A robot's hand moves in and out along a level beam, driven by a pinion on the hand's carriage. The part to design is what the pinion runs on.

Datum: the middle of the beam's length, and its underside.
- The beam is 374 mm long and 15 mm thick. Its front face has M3 threads at x ±50 and ±150, 4.5 mm above the underside.
- Pinion: module 1, 20 teeth, 20° pressure angle, 7 mm wide, brass, each tooth 0.06 mm thinner than half the pitch. Its axis is 21 mm above the underside, and its teeth start 1 mm in front of the beam.
- Travel: 150 mm either way from the middle.
- Peak force along the beam: 35 N. Several thousand strokes a week.
- Backlash should stay near 0.06 mm.
- Damp air, little grease.
- Two a year.

With a 20 mm pitch circle the pinion's axis at 21 mm puts the pitch line at 11 mm and the tooth tips at 12 mm. That is the height of the bar: 12 x 8 mm bright key steel, sawn to 344 mm. C45 wears well against brass, and black oxide gives it some protection from the damp.

The teeth run to about 167 mm either side of the middle, so the pinion still has full mesh at 150 mm. The 8 mm width covers the pinion's 7 mm.

The backlash sets the width of the gaps. Each has 20° flanks and is 1.57 mm wide at the pitch line, half the pitch, which is what a standard module 1 rack cutter leaves at 2.25 mm deep. The pinion's thinner teeth then give the 0.06 mm by themselves. The same allowance in the rack as well would make it 0.12 mm, and flanks that lean 20.8° from the same gap floor would add 0.04 mm, about 0.16 mm in all. The bar goes on flush with the beam's underside, but 0.1 mm of height changes the backlash by 0.07 mm. So its height is set with the pinion in mesh, toward both ends of the travel, before the screws are tightened; their 3.4 mm holes leave 0.2 mm either way.

The load hardly matters: 35 N on a 7 mm wide, module 1 tooth gives about 11 MPa at the root. What needs care is the screw holes. At 4.5 mm above the underside, a 3.4 mm hole leaves about 3.5 mm of steel below the tooth gaps. Four holes, 100 mm apart, hold the bar straight against the beam.

The model, in CadQuery:

```python
"""Rack."""

import math
import cadquery as cq

RACK_MODULE = 1
RACK_L = 344
RACK_T = 8
RACK_H = 12
RACK_SCREWS_X = (-150, -50, 50, 150)
RACK_SCREW_Z = 4.5
CLEARANCE = {2: 2.4, 3: 3.4, 4: 4.5, 5: 5.5, 6: 6.6, 8: 9}


def rack_gap(module, backlash, top=1.1):
    """One gap of a rack as (along, above the pitch line) points; it ends top modules above that line."""
    width = lambda height: math.pi * module / 4 + backlash / 2 + height * math.tan(math.radians(20))
    return [(side * width(h), h) for side, h in ((-1, top * module), (-1, -1.25 * module), (1, -1.25 * module), (1, top * module))]


RACK_BACKLASH, RACK_GAPS = 0, int(RACK_L / 2 / (math.pi * RACK_MODULE)) - 1  # the pinion's thinner teeth give all the backlash

teeth = [(k * math.pi * RACK_MODULE + x, RACK_H - RACK_MODULE + z) for k in range(-RACK_GAPS, RACK_GAPS + 1) for x, z in rack_gap(RACK_MODULE, RACK_BACKLASH, 1)]

rack = (
    cq.Workplane("XZ")
    .polyline([(-RACK_L / 2, RACK_H), *teeth, (RACK_L / 2, RACK_H), (RACK_L / 2, 0), (-RACK_L / 2, 0)])
    .close()
    .extrude(RACK_T / 2, both=True)
    .faces("<Y")
    .workplane(origin=(0, -RACK_T / 2, 0))
    .pushPoints([(x, RACK_SCREW_Z) for x in RACK_SCREWS_X])
    .hole(CLEARANCE[3])
)

result = rack
```
